Each arm of a folding drone needs something that holds it open or folded. There are four arms, two of each hand, and one design should fit all: 400,000 a year.

The arm's hub is two ABS rings with V notches in their rims, 0.85 mm deep. One flank lies at 40° to the rim, for folding, the other at 55°, for opening. The part goes in from above, with the arm already on its pivot; over its top 0.7 mm each notch widens into a ramp that bends the nose aside. Hub radii are 6.0 and 7.5 mm. The part must reach both rings, and has 6.95 mm of height at the 7.5 mm hub, which is the lower one.

Datum: the rim at the notch, x outward, y along the rim the way the arm folds. The hull offers two posts of 3.2 mm at (2.9, 13.5) and (6.2, 4.5). Their tops lie 0.55 mm below the hub's mid-height, and each has a pilot for a 1.4 mm screw. The hub's play on its pivot is 0.15 mm toward or away from the part.

A hand at the motor, 90 mm out, should fold the arm with 1 to 2 N.

The spring has to bend at every fold without taking a set, and slide on ABS, so I mould it in acetal. It is a hairpin: an eye on each post, and a free arm that runs back along the rim to a V nose.

Undeflected, the nose's flanks stand 0.55 mm deeper than the notch's, of which the pivot's play may take 0.15. The nose is blunted by 0.3 mm, so it leaves the notch after a lift of 0.85 - 0.3 = 0.55 mm, at most 1.1 mm from rest. At an estimated 6 N/mm that is 6.6 N. The arm thins from 1.6 mm to 1.0 toward the nose, so it bends evenly. Where its gusset starts, 6.6 x 9.25 N mm on a 6.8 x 1.6 section gives 21 MPa.

I estimate 0.13 N m to fold, about 1.4 N at the hand, still to be tested.

The part is 6.8 mm high and the same above and below its middle. Turned over, it serves the other hand. A 1.1 mm web in each eye rests on the post.

The model, in OpenSCAD:

```openscad
// Detent pawl. Drawn unstrained about the hub's rim, with +x outward; turned over, it serves the other side.

$fn = 96;
eps = 0.01;

RIB_DRAFT = 0.6;
LEAD_IN = 0.3;  // chamfer on the eyes' bores and the nose's ends
SMALL_CLEAR = 1.6;
SMALL_BOSS = 3.2;
NOTCH_DEPTH = 0.85;
NOTCH_FLANKS = [40, 55];  // to the rim: for folding, and for opening. Folding draws the nose into its notch, so that flank is the flatter
PAWL_H = 6.8;
PAWL_T = 1.6;
PAWL_GAP = 0.4;
PAWL_PRELOAD = 0.55;  // the pivot's play takes 0.15 of the preload
PAWL_BLUNT = 0.3;
PAWL_TIP_T = 1.0;  // its arm thins toward the nose, so that it bends evenly
PAWL_GUSSET = [0.7, 1.5];  // the gusset's width and length
EYE_BORE = SMALL_BOSS + 0.1;
PAWL_WEB = 1.1;
PAWL_EYE_R = EYE_BORE / 2 + PAWL_WEB;
// its two eyes: outward of the hub's rim, and along it the way the arm folds
PAWL_BEND = [2.9, 13.5];
PAWL_SCREW = [6.2, 4.5];

function turned(point, angle) = [
    cos(angle) * point[0] - sin(angle) * point[1],
    sin(angle) * point[0] + cos(angle) * point[1]
];

function oblong(x0, x1, y0, y1) = [[x0, y0], [x1, y0], [x1, y1], [x0, y1]];

// The outward normal of a side of a counterclockwise outline.
function normal(a, b) = [b[1] - a[1], a[0] - b[0]] / norm(b - a);

// For each corner of an outline, the step that moves both its sides outward by 1.
function mitres(points) = let (count = len(points)) [
    for (i = [0 : count - 1])
        let (m = normal(points[(i + count - 1) % count], points[i]),
             n = normal(points[i], points[(i + 1) % count]))
        (m + n) / (1 + m * n)
];

function grown(points, by) = let (steps = mitres(points))
    [for (i = [0 : len(points) - 1]) points[i] + by * steps[i]];

// A V that points to -x, from its tip back to x = back.
function vee(tip, back) = [
    [tip, 0],
    [back, -(back - tip) / tan(NOTCH_FLANKS[0])],
    [back, (back - tip) / tan(NOTCH_FLANKS[1])]
];

// A counterclockwise outline at z = 0, drawn h / 2 both ways; it narrows by the draft.
module prism(outline, h = PAWL_H, draft = RIB_DRAFT) {
    n = len(outline);
    end = grown(outline, -h / 2 * tan(draft));
    polyhedron(
        points = [
            for (p = end) [p[0], p[1], -h / 2],
            for (p = outline) [p[0], p[1], 0],
            for (p = end) [p[0], p[1], h / 2]
        ],
        faces = [
            [for (i = [0 : n - 1]) i],
            [for (i = [n - 1 : -1 : 0]) 2 * n + i],
            for (k = [0, n], i = [0 : n - 1])
                let (j = (i + 1) % n)
                each [[k + i, k + n + i, k + n + j], [k + i, k + n + j, k + j]]
        ]
    );
}

// An eye's bores, from both ends to the web, and the screw's hole through it.
module eye_holes() {
    cylinder(d = SMALL_CLEAR, h = PAWL_H, center = true);
    for (side = [0, 1]) mirror([0, 0, side]) {
        translate([0, 0, PAWL_WEB / 2])
            cylinder(d = EYE_BORE, h = PAWL_H);
        translate([0, 0, PAWL_H / 2 - LEAD_IN - eps])
            cylinder(r1 = EYE_BORE / 2 - eps, r2 = EYE_BORE / 2 + LEAD_IN + eps, h = LEAD_IN + 2 * eps);
    }
}

back = PAWL_GAP + PAWL_T;
heel = back + PAWL_GUSSET[0];
far = PAWL_BEND[0] + PAWL_EYE_R;
tip = -NOTCH_DEPTH - PAWL_PRELOAD;
nose = vee(tip, PAWL_GAP);
low = nose[1];
high = nose[2];
land = vee(tip, tip + PAWL_BLUNT);
root = PAWL_BEND[1] - PAWL_EYE_R;

difference() {
    union() {
        prism([
            land[2], land[1], low,
            [PAWL_GAP + PAWL_TIP_T, low[1]],
            [back, root - PAWL_GUSSET[1]],
            [heel, root],
            [heel, PAWL_BEND[1]],
            [PAWL_GAP, PAWL_BEND[1]],
            high
        ]);
        prism(oblong(far - PAWL_T, far, PAWL_SCREW[1], PAWL_BEND[1]));
        for (at = [PAWL_BEND, PAWL_SCREW])
            translate(at)
                prism([for (k = [0 : 7]) turned([PAWL_EYE_R, PAWL_EYE_R * tan(22.5)], 45 * k)]);
    }
    for (side = [0, 1]) mirror([0, 0, side])
        rotate([90, 0, 0])
            linear_extrude(height = 4, center = true)
                polygon([
                    [tip - eps, PAWL_H / 2 - 2 * LEAD_IN - eps],
                    [tip + 2 * LEAD_IN + eps, PAWL_H / 2 + eps],
                    [tip - eps, PAWL_H / 2 + eps]
                ]);
    for (at = [PAWL_BEND, PAWL_SCREW])
        translate(at) eye_holes();
}
```
